Needed: 300 a year of the tub that keeps spray and wash water out of a drone's centre body from below. Heights are from the arm axes, sideways sizes from the centre.

- It encloses two twelve-sided plates, with flats at 161 mm facing the arms and 156 mm between; they reach from 27 below to 27 above.
- A foam seal presses on its rim at +27, out to flats at 167 and 162 mm.
- Six 40 mm arm tubes, 60° apart at height 0, are pushed in from outside after it is on. A 50 mm rubber collar on each is glued to the tub's outside.
- Six M4 threads face outward at 158 mm radius, midway between the arms, at -7. They are in the outer faces of blocks 8 mm wide, which fill the height between the plates, from -25 to +25.
- It goes on straight upward over four 26 mm leg sockets. They lean out 20.5° and cross height -60 at 117.5 mm to the side and 65 mm fore and aft, ending at -81. A rubber boot, pressed into each leg hole afterwards, grips the socket.
- Grommet for a 48 mm hole at the bottom, 22 mm forward; a 12 mm light and a 10 mm vent in front; a 6 mm lead hole toward the rear, on the left as seen from the front.
- Nothing below -100. Sun and farm chemicals.

A light tub with no structural load, 300 a year: ASA sheet, vacuum-formed, stands sun and needs only a simple tool. The wall is 1.7 mm on average: forming stretches the sheet to 1.9 times its area, so it starts at about 3.2 mm.

The sides lean in by 1.5° so that the shell leaves the tool. The rim's flats, 166.2 and 161.2 mm, stay under the seal, and at the lower plate there is still 2 mm of air. The threaded blocks stand further out and have only 0.1 mm at their feet; where the wall comes out thicker it touches them, and bends outward by a few tenths. Below -40 the sides turn in at 45° to a floor at -60, with edges rounded to 6 mm.

All openings are cut after forming. The arm holes are closed circles of 42 mm, since the tubes come in later; that leaves 1 mm round each, which the collar covers. The leg holes are 38 mm, centred 120 mm out and not on the socket's axis at the floor: as the shell rises, the leaning socket sweeps from about 104 to 138 mm, and the hole spans 101 to 139. The boot closes what stays open.

The vent sits on the 45° slope, where it faces partly down.

The model, in build123d:

```python
"""Lower shell."""

import math
from build123d import *

ARMS = 6
M4_CLEAR = 4.5
PLATE_T = 2
PLATE_GAP = 50
SHELL_ARM_FLAT, SHELL_MID_FLAT, SHELL_WALL, SHELL_DRAFT = 166.2, 161.2, 1.7, 1.5
SHELL_RIM, SHELL_KNEE, SHELL_FLOOR, SHELL_RADIUS = PLATE_GAP / 2 + PLATE_T, -40, -60, 6
SHELL_ARM_HOLE, SHELL_LEG_HOLE, SHELL_LEG_X, SHELL_SCREW_Z = 42, 38, 120, -7
LEAD_WAY = (0, -22)
GROMMET_HOLE = 48
STATUS_LIGHT, STATUS_HOLE = (-28, -12), 12
BREATHER, BREATHER_HOLE = (-22, -49), 10
MAST_LEAD, MAST_LEAD_HOLE = (30, 12), 6
LEG_PITCH = 130


def polar(radius, count, start=0):
    return [(radius * math.cos(a := math.radians(start + 360 * k / count)), radius * math.sin(a)) for k in range(count)]


def corners(width, depth, centre=(0, 0)):
    return [(centre[0] + x * width / 2, centre[1] + y * depth / 2) for x in (1, -1) for y in (1, -1)]


def facet(point, heading, lean):
    """A face through the point that looks out along the heading, and up by the lean."""
    h, v = math.radians(heading), math.radians(lean)
    return Plane(point, z_dir=(math.cos(h) * math.cos(v), math.sin(h) * math.cos(v), math.sin(v)))


def facets_round(flat, z, lean, start):
    return [facet((*spot, z), start + 360 * k / ARMS, lean) for k, spot in enumerate(polar(flat, ARMS, start))]


def faceted(facets, inset, radius):
    """The body within the facets, each moved in by the inset, with its edges rounded."""
    with BuildPart() as body:
        Box(900, 900, 900)
        for face in facets:
            split(bisect_by=face.offset(-inset), keep=Keep.BOTTOM)
        fillet(body.edges(), radius - inset)
    return body.part


def shell_body(inset):
    sides = [face for flat, start in ((SHELL_ARM_FLAT, 0), (SHELL_MID_FLAT, 30)) for face in (
        *facets_round(flat, SHELL_RIM, -SHELL_DRAFT, start),
        *facets_round(flat - (SHELL_RIM - SHELL_KNEE) * math.tan(math.radians(SHELL_DRAFT)), SHELL_KNEE, -45, start))]
    return faceted([*sides, facet((0, 0, SHELL_FLOOR), 0, -90), facet((0, 0, SHELL_RIM + 30), 0, 90)], inset, SHELL_RADIUS)


def shell_wall(heading, sideways, z, flat=SHELL_MID_FLAT):
    """A place on the lower shell's side, square to it."""
    spot = Rot(0, 0, heading) * Pos(flat - (SHELL_RIM - z) * math.tan(math.radians(SHELL_DRAFT)), sideways, z)
    return Location(facet(spot.position, heading, -SHELL_DRAFT))


BREATHER_SEAT = Location(facet(shell_wall(270, BREATHER[0], SHELL_KNEE).position + (0, SHELL_KNEE - BREATHER[1], BREATHER[1] - SHELL_KNEE), 270, -45))
SHELL_HOLES = [*((shell_wall(60 * k, 0, 0, SHELL_ARM_FLAT), SHELL_ARM_HOLE) for k in range(ARMS)), *((shell_wall(30 + 60 * k, 0, SHELL_SCREW_Z), M4_CLEAR) for k in range(ARMS)),
               (shell_wall(270, *STATUS_LIGHT), STATUS_HOLE), (shell_wall(150, *MAST_LEAD), MAST_LEAD_HOLE), (BREATHER_SEAT, BREATHER_HOLE)]
FLOOR_HOLES = [*((spot, SHELL_LEG_HOLE) for spot in corners(2 * SHELL_LEG_X, LEG_PITCH)), (LEAD_WAY, GROMMET_HOLE)]

with BuildPart() as shell:
    add(shell_body(0))
    add(shell_body(SHELL_WALL), mode=Mode.SUBTRACT)
    split(bisect_by=Plane.XY.offset(SHELL_RIM), keep=Keep.BOTTOM)
    for place, diameter in SHELL_HOLES:
        with Locations(place):
            Hole(diameter / 2, 6)
    for spot, diameter in FLOOR_HOLES:
        with Locations((*spot, SHELL_FLOOR)):
            Hole(diameter / 2, SHELL_KNEE - SHELL_FLOOR + 5)

result = shell.part
```
